This part joins a removable castor frame's guide tube to the tail of a 325 kg floor scraper.

- Datum: the middle of the lower row of threads in the tail.
- Tail: a flat steel face with four M8 threads, 8 deep, at 62 mm left and right, in rows at 0 and 32 mm height. The face ends 47 mm above the lower row.
- Guide tube: square steel, 70 outside, upright and central behind the tail. It runs from 13 below the lower row to 13 above the upper one.
- Load: the castors push up with 1.1 kN, 110 mm behind the tail's face; allow double for bumps.
- The tube must come off the machine with ordinary keys.
- Dust and vibration; 120 a year.

Doubled for bumps, the castors give 2.2 kN x 110 mm = 242 N m, which tries to peel the lower edge off the tail.

- **Plate:** laser-cut S235, 6 mm thick, welded to the tube and painted with it. Flat plate needs no tooling.
- **Height:** 66 mm. It stands 4 mm past each end of the tube, which leaves a ledge for the weld. The tail ends 47 mm above the lower screws, so they share 242 / 0.047 = 5.1 kN, or 2.6 kN each. That is light for an M8.
- **Width:** 148 mm. The screws lie 27 mm outside the tube's sides, so their heads and a key clear the weld, and 7.5 mm of plate remains beyond the holes.
- **Holes:** four of 9 mm, which take up the pull of welding.
- **Corners:** 5 mm radius.

CAD program (CadQuery, mm):

```python
"""Socket plate. x = 0 is the tail's face, and x points forward; z = 0 lies 45 below the lower row of threads."""

import cadquery as cq

CLEAR = {3: 3.4, 4: 4.5, 5: 5.5, 6: 6.6, 8: 9, 10: 11, 12: 13.5}
SOCKET_W = (32, 90)
SOCKET_PLATE_T = 6
SOCKET_PLATE_HALF = 74
SOCKET_SCREWS = [(y, w) for y in (-62, 62) for w in (45, 77)]

z0, z1 = SOCKET_W[0] - 4, SOCKET_W[1] + 4

plate = (
    cq.Workplane("YZ", origin=(0, 0, (z0 + z1) / 2))
    .rect(2 * SOCKET_PLATE_HALF, z1 - z0)
    .extrude(-SOCKET_PLATE_T)
    .edges("|X")
    .fillet(5)
)
screws = cq.Workplane("YZ").pushPoints(SOCKET_SCREWS).circle(CLEAR[8] / 2).extrude(-SOCKET_PLATE_T)

result = plate.cut(screws)
```
